We need the nut that turns to raise and lower a stainless M6 x 1 screw by 16 mm, 2,000 a year.

Zero is the top of a 51100 thrust bearing (10 x 24 x 9 mm) that carries the nut and lies loose in a 25 mm pocket. Below the bearing is a 10.5 mm hole, 2.5 mm deep. The housing bore above is 28 mm, with a circlip from 2.1 mm up that leaves 19.8 mm free.

The screw's tip travels from 0 to 16 mm. It carries a 7 mm washer, which must stop against the nut at 0, and a screw head; together they stand 2.15 mm high. With the tip up, the screw's thread begins at -9.5 mm; below that is a relief.

A collar with a 10.5 mm bore, 6 mm deep, sits at 13.5 mm. Its 90-degree cone-point screw lies 2.5 mm higher.

Load: 400 N downward, 1 kN at stall, 0.4 N m. The screw has its own guide, so allow 0.2 mm of float each way. Greased, in air.

Tin bronze CuSn12 runs well on a stainless screw, and every feature but one is round, so the nut is turned.

A 10 mm journal locates the bearing's upper washer and reaches 11 mm down, into the hole below. That gives room for 11 mm of thread without adding height. With 9.5 mm engaged, 400 N puts about 4.5 MPa on the flanks.

A flange 27.5 mm across and 1.5 mm thick rests on the bearing. It has 0.25 mm a side in the housing, as the journal has in its hole, so the nut follows the screw. The circlip sits 0.6 mm above it.

At zero the thread opens into a 7.5 mm bore. That step stops the washer, and the bore lets it rise. The body is 17 mm across and passes the circlip. On top, a spigot 10.46 mm across and 5.5 mm high takes the collar, with a 90-degree countersink for its screw.

The model, in OpenSCAD:

```openscad
// Drive nut. The step at the top of its thread stops the lead screw's washer.
// z = 0 is the nut's lower end, 11 below the top of the bearing.

$fn = 96;

TOOL_R = 0.25;  // inside corners of turned pieces
BREAK = 0.3;  // edges that clear those corners
CERAMIC_H = 34.5;
FIXED_H = 15.5;
FLOOR_T = 3.5;
WALL_H = 30.5;
LID_H = 7;
RING_H = 19.9;
SEAT_H = 1.5;
END_GAP = 1.5;
STROKE = 16;
SLEEVE_H = 34;
SLEEVE_FLANGE_H = 2.9;
SCREW_D = 6;
BEARING_BORE = 10;
BEARING_H = 9;
POCKET_FLOOR_T = 2.5;
CLIP_BORE = 28;
NUT_D = 17;
NUT_PROUD = 8;
NUT_JOURNAL_H = 11;
NUT_THREAD_H = 11;
NUT_BORE = 7.5;
NUT_FLANGE_T = 1.5;
NUT_FLOAT = 0.5;  // on diameter, so that it follows the lead screw
NUT_SPIGOT_D = 10.5;
NUT_SPIGOT_H = 5.5;
SLIP_PLAY = 0.04;
DIMPLE_D = 3;
DIMPLE_HOLE = 1.5;
COLLAR_SCREW_Z = 2.5;
NUT_FLANGE_D = CLIP_BORE - NUT_FLOAT;
WALL_Z = FIXED_H + CERAMIC_H;
LID_Z = WALL_Z + WALL_H;
TOP_Z = LID_Z + LID_H;
MOVING_Z = FLOOR_T + END_GAP;
PLATE_Z = MOVING_Z + RING_H - SEAT_H;
SLEEVE_Z = PLATE_Z - SLEEVE_FLANGE_H;
SCREW_Z = SLEEVE_Z + SLEEVE_H;
HUB_Z = SCREW_Z + STROKE;
BEARING_Z = HUB_Z + POCKET_FLOOR_T;
NUT_Z = BEARING_Z + BEARING_H - NUT_JOURNAL_H;
COLLAR_Z = TOP_Z + NUT_PROUD;
NUT_FLANGE_Z = NUT_JOURNAL_H + NUT_FLANGE_T;
NUT_SEAT_Z = COLLAR_Z - NUT_Z;
NUT_H = NUT_SEAT_Z + NUT_SPIGOT_H;
DIMPLE_APEX_R = (NUT_SPIGOT_D - SLIP_PLAY - DIMPLE_D) / 2;

spigot_d = NUT_SPIGOT_D - SLIP_PLAY;

// Points of a quarter circle about [x, y], from angle a0 to a1
function arc(x, y, r, a0, a1, n = 12) =
    [for (i = [0:n]) let (a = a0 + (a1 - a0) * i / n) [x + r * cos(a), y + r * sin(a)]];

// Half section: x is the radius, y the height
module nut_profile() {
    polygon(concat(
        [
            [SCREW_D / 2, 0],
            [BEARING_BORE / 2 - BREAK, 0],
            [BEARING_BORE / 2, BREAK]  // j6 in the shaft washer
        ],
        arc(BEARING_BORE / 2 + TOOL_R, NUT_JOURNAL_H - TOOL_R, TOOL_R, 180, 90),
        [
            [NUT_FLANGE_D / 2 - BREAK, NUT_JOURNAL_H],
            [NUT_FLANGE_D / 2, NUT_JOURNAL_H + BREAK],
            [NUT_FLANGE_D / 2, NUT_FLANGE_Z]
        ],
        arc(NUT_D / 2 + TOOL_R, NUT_FLANGE_Z + TOOL_R, TOOL_R, 270, 180),
        [
            [NUT_D / 2, NUT_SEAT_Z - BREAK],
            [NUT_D / 2 - BREAK, NUT_SEAT_Z]
        ],
        arc(spigot_d / 2 + TOOL_R, NUT_SEAT_Z + TOOL_R, TOOL_R, 270, 180),
        [
            [spigot_d / 2, NUT_H - BREAK],
            [spigot_d / 2 - BREAK, NUT_H],
            [NUT_BORE / 2, NUT_H],
            [NUT_BORE / 2, NUT_THREAD_H],
            [SCREW_D / 2, NUT_THREAD_H]
        ]
    ));
}

// A place on the +y side whose z axis points outward
module radial(r, z) {
    translate([0, r, z]) rotate([-90, 0, 0]) children();
}

difference() {
    rotate_extrude() nut_profile();
    radial(DIMPLE_APEX_R, NUT_SEAT_Z + COLLAR_SCREW_Z) {
        cylinder(d = DIMPLE_HOLE, h = DIMPLE_D, center = true);
        cylinder(r1 = 0, r2 = DIMPLE_D, h = DIMPLE_D);  // seat of the collar screw's point
    }
}
```
